- Holds one landing leg under a drone's body plate; a broken leg must come out from below with hex keys.
- Datum: where the leg's axis meets the plate's underside; x outward. The leg leans outward by 11 degrees.
- Plate: 2.5 mm thick, M3 clearance holes at x = -7 and 10, y = ±16.5. The inner pair takes studs of posts that reach a second plate.
- Leg: carbon tube, 20 mm outside and 18 inside, its end 12 mm from the datum. A 2.55 mm hole, 34 mm from the datum on the -y side, sets its angle.
- Landing: 127 N upward at the skid, 380 mm below and 74 mm outward.
- Room: a battery rail at x = -15; a shell notch 43.6 mm wide, 4.5 mm below the plate, its sides closing in by 4 degrees.
- 240 a year, outdoors.

The landing force acts 74 mm outside the socket and tips it about the flange's outer edge. That pulls the inner screws with 127 x 59 / 22 = 340 N, or 170 N each. The studs pass this on to the second plate.

I mill the socket from 6061-T6 in one piece and have it anodised, since bare aluminium corrodes against wet carbon. The flange is 42 mm wide, to pass the notch. Its top is cut at 11 degrees, so it is a wedge about 6 to 11.5 mm thick, with four M3 threads.

The sleeve is 25 mm across, with 2.5 mm of wall, and holds 43 mm of the tube. A 0.8 mm slit runs up one side only. Two M2.5 screws near the mouth close it round the carbon without crushing it at one point. A third M2.5 screw enters the tube's hole, so a new leg stands at the right angle.

CAD program (build123d, mm):

```python
"""Leg socket. The origin is the brief's datum, but z runs up along the leg, so the plate's underside slopes by 11 degrees."""

import math
from build123d import *

TUBE_D = 20
TUBE_WALL = 1
CLEAR = {2: 2.2, 2.5: 2.7, 3: 3.4}
LEAD_IN, SMALL_LEAD_IN = 0.5, 0.3
FIN_W = 9
OCTAGON = 24
SLIT = 0.8
SAW_D = 25
SPLAY = 11
SLEEVE_D, SLEEVE_L, STRUT_TOP, FLANGE_T, FLANGE = 25, 55, 12, 9, (-13, 15, 42)
LEG_LUG, LEG_LUG_H, LEG_SCREWS, LEG_SAW, LEG_KEY = 18.5, 14, [(15, -51.5), (15, -44.5)], (21.5, -35), -34
FLANGE_HOLES = [(x, y) for x in (-7, 10) for y in (-16.5, 16.5)]
ADD = Mode.ADD
CUT = Mode.SUBTRACT
Y = Vector(0, 1, 0)
Z = Vector(0, 0, 1)


def sin(angle):
    return math.sin(math.radians(angle))


def tan(angle):
    return math.tan(math.radians(angle))


def facing(point, normal):
    return Plane(Vector(point), z_dir=normal).location


def outline(corners):
    """A sketch through corners (x, y) or (x, y, radius)."""
    points, ends = [Vector(c[0], c[1]) for c in corners], []
    for k, corner in enumerate(corners):
        here = points[k]
        back, on = (points[k - 1] - here).normalized(), (points[(k + 1) % len(points)] - here).normalized()
        radius, half = corner[2] if len(corner) > 2 else 0, back.get_angle(on) / 2
        if radius:
            ends.append((here + back * radius / tan(half), here + (back + on).normalized() * radius * (1 / sin(half) - 1), here + on * radius / tan(half)))
        else:
            ends.append((here,))
    edges = [Edge.make_three_point_arc(*e) for e in ends if len(e) == 3]
    edges += [Edge.make_line(a[-1], b[0]) for a, b in zip(ends, ends[1:] + ends[:1]) if (a[-1] - b[0]).length > 1e-6]
    return Face(Wire(edges))


def rounded(width, length, radius, x=0, y=0):
    return outline([(x + a * width / 2, y + b * length / 2, radius) for a, b in ((-1, -1), (1, -1), (1, 1), (-1, 1))])


def slot(width, length, x=0, y=0):
    return rounded(width, length, min(width, length) / 2, x, y)


def prism(sketch, low, high, plane=Plane.XY, mode=ADD):
    extrude(plane.offset(low) * sketch, amount=high - low, dir=plane.z_dir, mode=mode)


def across(sketch, width, mode=ADD):
    """Extrudes a sketch in x and z evenly to both sides."""
    prism(sketch, -width / 2, width / 2, Plane.XZ, mode)


def block(x0, x1, y0, y1, z0, z1, mode=ADD):
    with Locations(((x0 + x1) / 2, (y0 + y1) / 2, (z0 + z1) / 2)):
        Box(abs(x1 - x0), abs(y1 - y0), abs(z1 - z0), mode=mode)


def rod(diameter, low, high, mode=ADD):
    with Locations((0, 0, (low + high) / 2)):
        Cylinder(diameter / 2, high - low, mode=mode)


def bore(diameter, depth):
    rod(diameter, -depth, 0, CUT)


def lead_in(diameter, size=LEAD_IN):
    with Locations((0, 0, -size / 2)):
        Cone(diameter / 2, diameter / 2 + size, size, mode=CUT)


def seat(diameter, depth):
    """A bore with a lead-in."""
    bore(diameter, depth)
    lead_in(diameter, LEAD_IN if diameter > 8 else SMALL_LEAD_IN)


LEG_KEY_SEAT = facing((0, -OCTAGON / 2, LEG_KEY), -Y)
KEY_L = (OCTAGON - TUBE_D) / 2 + TUBE_WALL

back, front, width = FLANGE
r, jaw = SLEEVE_D / 2, FIN_W / 2
with BuildPart() as socket:
    with BuildSketch(Plane.XY.offset(-SLEEVE_L)) as sleeve:
        Circle(r)
        add(rounded(LEG_LUG, FIN_W, 1, LEG_LUG / 2))
        fillet([v for v in sleeve.vertices() if abs(abs(v.Y) - jaw) < 0.01 and v.X < r], 5.5)
    extrude(amount=SLEEVE_L - FLANGE_T)
    block(r + 0.3, LEG_LUG, -r, r, LEG_LUG_H - SLEEVE_L, -FLANGE_T, CUT)
    prism(rounded(front - back, width, 4, (front + back) / 2), -FLANGE_T, FLANGE_T)
    split(bisect_by=Plane.XY.rotated((0, SPLAY, 0)), keep=Keep.BOTTOM)
    with Locations(facing((0, 0, -SLEEVE_L), -Z)):
        seat(TUBE_D, SLEEVE_L - STRUT_TOP)
    across(slot(SAW_D, 60, LEG_SAW[0], LEG_SAW[1] + SAW_D / 2 - 30), SLIT, CUT)
    with Locations(*[facing((x, -jaw, z), -Y) for x, z in LEG_SCREWS]):
        rod(5, 0, r, CUT)
        bore(CLEAR[2.5], jaw)
        bore(2.5, r + jaw)
    with Locations(LEG_KEY_SEAT):
        rod(6, 0, r, CUT)
        bore(2.5, KEY_L)
    with Locations(*[Rot(Y=SPLAY) * Pos(x, y) for x, y in FLANGE_HOLES]):
        bore(3, 2 * FLANGE_T)

result = socket.part
```
